A laboratory refrigerator's evaporator is fed with isobutane through a copper capillary 2 mm across with a 0.8 mm bore, which has to be joined to the open end of a copper tube with an outside diameter of 7.94 mm and a bore of 6.44 mm. Taking the tube's end as datum, the capillary lies on the tube's axis, opens 12 mm inside and runs straight for 10 mm outside before it bends. The joint holds about 2 bar and must stay gas-tight for the refrigerator's life, nothing used to seal it may reach the capillary's mouth, frost forms and melts on it, and 3,000 are needed a year.

A joint that must never leak and is never undone is best brazed, both to the tube and to the capillary. Copper suits that: with copper on every side, a copper-phosphorus filler needs no flux.

The part is turned from 8 mm bar, and its flange keeps the bar's diameter. That is wider than the tube's bore, so the flange stops on the tube's end and sets the depth. The spigot is 6.35 mm across, which leaves 0.045 mm all round; the 2.1 mm bore leaves 0.05 mm round the capillary. Gaps this narrow draw the molten filler in.

Pressure pushes with only 0.2 × 32.6 = 6.5 N, so the 10 mm spigot is there for a long leak path and a straight joint, not for strength. It also ends 2 mm short of the capillary's mouth, which keeps filler out of the 0.8 mm passage. A 0.4 mm chamfer leads it into the tube.

CAD program (build123d, mm):

```python
"""Reducer."""

from build123d import *

Z = Vector(0, 0, 1)
CUT = Mode.SUBTRACT
LINE_D = 6.35
SOCKET = 10
REDUCER = (12, 2)
REDUCER_D = 8
CAPILLARY_D = 2


def post(d, low, high, places=((0, 0),), taper=0, mode=Mode.ADD):
    """Cylinders along z, d across at the level low and narrowing by the taper toward high."""
    with BuildSketch(Plane.XY.offset(low)) as rounds, Locations(*places):
        Circle(d / 2)
    extrude(rounds.sketch, high - low, taper=taper, mode=mode) if high > low else extrude(rounds.sketch, low - high, dir=-Z, taper=taper, mode=mode)


with BuildPart() as reducer:
    post(LINE_D, -SOCKET, 0)
    chamfer(reducer.edges().sort_by(Axis.Z)[0], 0.4)
    post(REDUCER_D, 0, REDUCER[1])
    post(CAPILLARY_D + 0.1, -SOCKET, REDUCER[1], mode=CUT)

result = reducer.part
```
